This is the backbone of a router's head: it rides across the gantry and carries the vertical axis. Datum: bottom centre of its rear face; x right, y forward, z up.

Rear, y 0:
- Four ball blocks, 77.5 mm long, at x ±58, z 37 and 235; M5 on 36 × 32.
- Drive bracket: M8, x ±28, z 336.
- M4: oil distributor, x −40 and 20, z 385; terminals, x −57 and 7, z 440. Earth M6, x 76, z 450.

Front, y 20:
- Risers 30 mm wide at x ±70; M5 every 60, z 30 to 390.
- Screw supports: M6, x ±27, z 91, 401, 416.
- Sensor: M3, x 37.75 and 48.25, z 361; its lead goes rearward.

Ends: lower plate at z 0, M6 at x ±55; motor plate at z 490, M6 at x ±60 and ±84. Sides: cover screws, z 310 and 450; tie mounts, z 140.

The cutter's 300 N acts 253 mm below the slide's lower blocks. 150 a year; 30 m/min; dust.

Two sets of guides at right angles meet on this part, so it is one flat plate with both faces milled: 197 × 490 × 20 mm. The width just covers the rear blocks, whose ends reach x ±96.75.

In 6061-T6 it weighs 19.7 × 49 × 2 × 2.7 = 5.2 kg. Steel would weigh about 15 kg, all of it to be accelerated along the gantry.

Strength is ample. Pushed forward or back, the cutter bends the plate with 300 × 253 = 76,000 N mm. Across a row of four counterbores the section is (197 − 38) × 20² / 6 = 10,600 mm³, so the stress is 7 MPa. The thickness serves stiffness and threads: the end plates screw into its 20 mm edges.

The screws of the rear blocks enter from the front, and half of them lie under the risers. Their heads are therefore sunk in counterbores 6 mm deep, and the risers sit flat.

A 20 mm hole at x 43, z 440 takes the sensor's lead to the terminals behind. The plate is left bare: an anodised skin would insulate the earth screw, and the X and Z motors are earthed through this plate.

The model, in build123d:

```python
"""Carriage."""

from itertools import accumulate
from math import cos, degrees, pi, sin
from build123d import *

RIGHT, LEFT, FRONT, REAR, UP, DOWN = (1, 0, 0), (-1, 0, 0), (0, 1, 0), (0, -1, 0), (0, 0, 1), (0, 0, -1)
CUT = Mode.SUBTRACT
CLEAR = {3: 3.4, 4: 4.5, 5: 5.5, 6: 6.6, 8: 9, 10: 11}  # clearance holes
SINK = {3: (6.5, 3.5), 4: (8, 4.5), 5: (9.5, 6), 6: (11, 7), 8: (15, 9)}  # counterbores: diameter, depth


def pair(reach, about=0):
    return (about - reach, about + reach)


def row(first, step, count):
    return tuple(first + step * k for k in range(count))


def grid(xs, ys, zs):
    """Every point of these coordinates; each is one number or several."""
    xs, ys, zs = (v if isinstance(v, (tuple, list)) else (v,) for v in (xs, ys, zs))
    return [(x, y, z) for x in xs for y in ys for z in zs]


BED_HALF, BED_LENGTH, BED_TOP = 880, 3350, 635
BED_TUBE = (120, 210, 5)
TIE_TUBE, TIE_Y = (60, 100, 4), 540  # under the tray's front edge
SHELF_TOP = 118
APRON_Y = 3260
APRON_SHEET = 4
RAIL_PITCH = 60
BLOCK_HEIGHT = 30
BLOCK_HOLES = (32, 36)
PAD = 10
TOOTH_PITCH = 5
PINION_TEETH = 20
PINION_R = PINION_TEETH * TOOTH_PITCH / (2 * pi)
RACK_DROP = 25  # from a reducer's mounting face to the seat of its rack
Y_RAIL_Z = BED_TOP + PAD
Y_RACK_Z = 601.5
SENSOR_HOLES = grid(pair(5.25), -10, 18)
TROUGH_X = (971, 1063)
TROUGH_SHEET = 4
TROUGH_MID = sum(TROUGH_X) / 2
Y_CHAIN = dict(links=34, pitch=70, width=76, height=45, bar=40, pivot=(18, 12), radius=150, least=105, fixed=(1910, SHELF_TOP + TROUGH_SHEET), moving=(1158, 455), screws=pair(19))  # fixed: on the floor; moving: the last pin
Y_CHAIN_TIES, X_CHAIN_TIES = (95, 85), (65, 64)  # from the first and the last pin to the ties that take the strain
ROTARY_X = -610
REDUCER_PLATE = 15
GANTRY_Y = 1305
BEAM_Z = 1096
BEAM_TUBE = (160, 240, 6)
BEAM_BACK, BEAM_FRONT = pair(BEAM_TUBE[0] / 2)
BEAM_UNDER, BEAM_TOP = pair(BEAM_TUBE[1] / 2)
UPRIGHT_X = 895
UPRIGHT_Z = Y_RAIL_Z + BLOCK_HEIGHT
UPRIGHT_WALL = 20
Y_PINION_Z = Y_RACK_Z - PINION_R
X_RAIL_Z = pair(99)
X_RACK_Y = 41.5
X_TROUGH_WIDTH = 90
X_TROUGH_Z = (-112, -81)
X_CHAIN = dict(links=27, pitch=45, width=70, height=30, bar=25, pivot=(12, 8), radius=110, least=58, fixed=(-111, BEAM_Z + X_TROUGH_Z[0] + TROUGH_SHEET), moving=(124, 1226), screws=pair(7, 16))
X_CHAIN_Y = GANTRY_Y + BEAM_BACK - X_TROUGH_WIDTH / 2
HEAD_X, HEAD_Y, HEAD_Z = 195, GANTRY_Y + BEAM_FRONT + PAD + BLOCK_HEIGHT, 960
CARRIAGE = (197, 20, 490)
HEAD_HALF = CARRIAGE[0] / 2
X_BLOCKS = grid(pair(58), 0, tuple(BEAM_Z + z - HEAD_Z for z in X_RAIL_Z))
X_PINION = (0, GANTRY_Y + X_RACK_Y - PINION_R - HEAD_Y, BEAM_Z + BEAM_TOP + PAD + RACK_DROP - HEAD_Z)
ANGLE_HOLES = pair(28)
ANGLE_Z = X_PINION[2] + REDUCER_PLATE
ANGLE_REACH = 30  # from the corner to either row of screws
RISER, Z_RAIL_X, Z_RAIL_LENGTH, Z_RAIL_Z = (30, 40), pair(70), 400, 210
SLIDE_Y = CARRIAGE[1] + RISER[1] + BLOCK_HEIGHT
SLIDE = 20
SCREW_Z = (102, 393)
SUPPORT_HOLES = pair(27)
BF_Z = 91
BK_ROWS = pair(7.5, SCREW_Z[1] + 15.5)
Z_PLATE, Z_PLATE_HOLES = (95, 15), grid(pair(60) + pair(84), CARRIAGE[1] / 2, CARRIAGE[2])
END_PLATE_HOLES = grid(pair(55), CARRIAGE[1] / 2, 0)
Z_SENSOR_AT = (43, CARRIAGE[1], 351)
CASE_SCREWS = [(CARRIAGE[1] / 2, 310), (CARRIAGE[1] / 2, 450), (-205, X_PINION[2] + REDUCER_PLATE / 2)]
ROTARY_TIE_Y, ROTARY_TIE_Z, TRAY_TIE_X, SETTER_TIE_X = row(800, 495, 5), 490, (-60, 480), (100, 600)
UPRIGHT_TIES, UPRIGHT_EARTH = ((100, 40), (-85, 85)), (145, 60)  # y, z on the web
Y_PLATE_TIES = grid(-2, pair(100), REDUCER_PLATE)
BED_EARTH, HEAD_EARTH = (700, APRON_Y - APRON_SHEET, 330), (76, 0, 450)
STRIP = (76, 20, 16)
STRIP_AT = (-25, 0, 440)
STRIP_HOLES = grid(pair(32), 0, STRIP[2])
X_CABLE_Y = -233
Z_LEAD_HOLE = (Z_SENSOR_AT[0], 0, 440)
OIL_BAR_HOLES = grid(0, pair(30), 20)
X_OIL_AT = (-10, 0, 385)


def frame(at, z=UP, x=None):
    """A place whose z axis points along z."""
    x = x or (RIGHT if abs(Vector(z).X) < 0.99 else FRONT)
    return Location(Plane(origin=at, x_dir=x, z_dir=z))


def shifted(points, by, sign=1):
    return [tuple(Vector(p) + Vector(by) * sign) for p in points]


def carried(place, points):
    return [tuple((place * Pos(*p)).position) for p in points]


def block(x, y, z, mode=Mode.ADD):
    with Locations((min(x), min(y), min(z))):
        Box(abs(x[1] - x[0]), abs(y[1] - y[0]), abs(z[1] - z[0]), align=Align.MIN, mode=mode)


def rods(points, way, d, length, mode=Mode.ADD):
    with Locations(*[frame(p, way) for p in points]):
        Cylinder(d / 2, length, align=(Align.CENTER, Align.CENTER, Align.MIN), mode=mode)


def holes(points, way, d, depth, sink=None):
    """Holes that enter at the points; sink is a counterbore's diameter and depth."""
    rods(points, way, d, depth, CUT)
    if sink:
        rods(points, way, *sink, CUT)


def taps(places, d, depth, origin=(0, 0, 0)):
    """A hole under each of these places; origin is where the piece's own origin lies among them."""
    for place in places:
        holes([place.position - Vector(origin)], place.position - (place * Pos(*UP)).position, d, depth)


def spaced(length, pitch):
    """Evenly spaced holes about the middle of a rail or rack."""
    count = int((length - 20) // pitch) + 1
    return row(-(count - 1) * pitch / 2, pitch, count)


def block_holes(centres, axes):
    """The four screws of each ball block; axes are the ways across and along its rail."""
    across, along = Vector(axes[0]), Vector(axes[1])
    return [tuple(Vector(c) + across * u + along * v) for c in centres for u in pair(BLOCK_HOLES[0] / 2) for v in pair(BLOCK_HOLES[1] / 2)]


SIDES = (1, -1)  # right, left
ON_UPRIGHT = frame((UPRIGHT_WALL, 0, Y_PINION_Z - UPRIGHT_Z), RIGHT, UP)
HEAD = Pos(HEAD_X, HEAD_Y, HEAD_Z)
Z_SENSOR = frame(Z_SENSOR_AT, FRONT)
X_OIL_BAR = frame(X_OIL_AT, REAR, DOWN)
TERMINALS = frame(STRIP_AT, REAR)  # on the carriage
EARTHS = [frame(BED_EARTH, REAR, RIGHT), frame((UPRIGHT_WALL, *UPRIGHT_EARTH), RIGHT, UP), frame(HEAD_EARTH, REAR, DOWN)]  # on the apron, an upright and the carriage


def underside(points):
    return [(x, y, 0) for x, y, _ in points]


def chain_holes(chain, z):
    """The two screws of a chain's end link, about its pin."""
    return grid(0.7 * chain["pitch"], chain["screws"], z * chain["height"] / 2)


def first_pin(chain):
    return chain["fixed"][0], chain["fixed"][1] + chain["height"] / 2


def headings(chain, travel=0.0):
    """How far each link has turned up from the trough when the moving end has gone so far: level, round the bend, then straight."""
    p, r, (u, z) = chain["pitch"], chain["radius"], first_pin(chain)
    goal = Vector(chain["moving"][0] + travel - u, chain["moving"][1] - z)
    ways = lambda level, turn: [min(max((p * (k + 0.5) - level) / r, 0), turn) for k in range(chain["links"])]
    reach = lambda *shape: Vector(-p * sum(map(cos, ways(*shape))), p * sum(map(sin, ways(*shape))))
    level, turn = (p * chain["links"] - pi * r - goal.X) / 2, 3
    for _ in range(12):  # Newton's method
        here = reach(level, turn)
        a, b, miss = (reach(level + 0.01, turn) - here) * 100, (reach(level, turn + 0.0001) - here) * 10000, goal - here
        level, turn = level + miss.cross(b).Z / a.cross(b).Z, turn + a.cross(miss).Z / a.cross(b).Z
    return ways(level, turn)


def chain_places(chain, plane):
    """The fixed end, every link and the moving end."""
    p, turns = chain["pitch"], headings(chain)
    pins = list(accumulate(turns, lambda pin, a: (pin[0] - p * cos(a), pin[1] + p * sin(a)), initial=first_pin(chain)))
    return [plane * Pos(u, 0, z) * Rot(0, degrees(a), 0) for (u, z), a in zip(pins[:1] + pins, [0, *turns, 0])]


X_LINKS = chain_places(X_CHAIN, Pos(0, X_CHAIN_Y, 0))
X_CHAIN_MOVING = carried(X_LINKS[-1], chain_holes(X_CHAIN, 1))
X_SPACER_AT = tuple((Vector(X_CHAIN_MOVING[0]) + Vector(X_CHAIN_MOVING[1])) / 2)
X_SPACER_TIE = (X_CHAIN["moving"][0] + X_CHAIN_TIES[1] - X_SPACER_AT[0], HEAD_Y + X_CABLE_Y - X_SPACER_AT[1], 0)
BED_INSIDE = BED_HALF - BED_TUBE[0]
TIES = {
    "apron": [frame((BED_HALF - APRON_SHEET, 3140, 300), LEFT, REAR)],
    "right beam": [frame(p, LEFT, REAR) for p in grid(BED_INSIDE, ROTARY_TIE_Y[::-1], ROTARY_TIE_Z)],
    "tray tie": [frame(p, REAR, LEFT) for p in grid(TRAY_TIE_X[::-1], TIE_Y - TIE_TUBE[0] / 2, BED_TOP - TIE_TUBE[1] / 2)],
    "rear beam": [frame((ROTARY_X, BED_TUBE[0], 470), FRONT, UP)],
    "front beam": [frame((800, BED_LENGTH, 500), FRONT, UP)] + [frame(p, UP, LEFT) for p in grid(SETTER_TIE_X[::-1], BED_LENGTH - 22, BED_TOP)],
    "trough": [frame((TROUGH_MID, Y_CHAIN["fixed"][0] + Y_CHAIN_TIES[0], Y_CHAIN["fixed"][1]), UP, REAR)],
    "bracket": [frame((TROUGH_MID - UPRIGHT_X, Y_CHAIN["moving"][0] + Y_CHAIN_TIES[1] - GANTRY_Y, Y_CHAIN["moving"][1] + Y_CHAIN["height"] / 2 - UPRIGHT_Z), DOWN, REAR)],
    "upright": [frame((UPRIGHT_WALL, *p), RIGHT, UP) for p in UPRIGHT_TIES],
    "sole": [frame((2, 0, 0), DOWN, FRONT)],
    "y plate": [ON_UPRIGHT * Pos(*p) for p in Y_PLATE_TIES],
    "x trough": [frame((X_CHAIN["fixed"][0] + X_CHAIN_TIES[0], HEAD_Y + X_CABLE_Y - GANTRY_Y, X_TROUGH_Z[0] + TROUGH_SHEET), UP, LEFT)],
    "spacer": [frame(Vector(X_SPACER_AT) + Vector(X_SPACER_TIE) - HEAD.position, DOWN, LEFT)],
    "x plate": [frame((82, -122, ANGLE_Z), UP, FRONT)],
    "carriage": [frame((s * HEAD_HALF, CARRIAGE[1] / 2, 140), (s, 0, 0), UP) for s in SIDES],
    "z plate": [frame((s * 62, 55, CARRIAGE[2] + Z_PLATE[1]), UP, FRONT) for s in SIDES],
    "slide": [frame((0, SLIDE_Y + SLIDE, 338), FRONT, LEFT)],
}
TIE_THREAD = 14  # blind, in iron and aluminium
X_BLOCK_HOLES = block_holes(X_BLOCKS, (UP, RIGHT))
Z_RAIL_HOLES = tuple(Z_RAIL_Z + z for z in spaced(Z_RAIL_LENGTH, RAIL_PITCH))
SUPPORT_SCREWS = grid(SUPPORT_HOLES, CARRIAGE[1], (BF_Z, *BK_ROWS))
ANGLE_SCREWS = grid(ANGLE_HOLES, 0, ANGLE_Z + ANGLE_REACH)

t = CARRIAGE[1]
with BuildPart() as part:
    block(pair(HEAD_HALF), (0, t), (0, CARRIAGE[2]))
    holes(shifted(X_BLOCK_HOLES, (0, t, 0)), REAR, CLEAR[5], t, SINK[5])
    holes(grid(Z_RAIL_X, t, Z_RAIL_HOLES), REAR, 5, t)
    holes(SUPPORT_SCREWS, REAR, 6, t)
    holes(ANGLE_SCREWS, FRONT, 8, t)
    holes(carried(Z_SENSOR, underside(SENSOR_HOLES)), REAR, 3, 10)
    holes(Z_PLATE_HOLES, DOWN, 6, 20)
    holes(END_PLATE_HOLES, UP, 6, 18)
    holes(carried(X_OIL_BAR, underside(OIL_BAR_HOLES)) + carried(TERMINALS, underside(STRIP_HOLES)), FRONT, 4, TIE_THREAD)
    holes([Z_LEAD_HOLE], FRONT, 20, t)
    taps(TIES["carriage"], 4, TIE_THREAD)
    taps(EARTHS[2:], 6, TIE_THREAD)
    for s in SIDES:
        holes([(s * HEAD_HALF, y, z) for y, z in CASE_SCREWS[:2]], (-s, 0, 0), 5, 12)

result = part.part
```
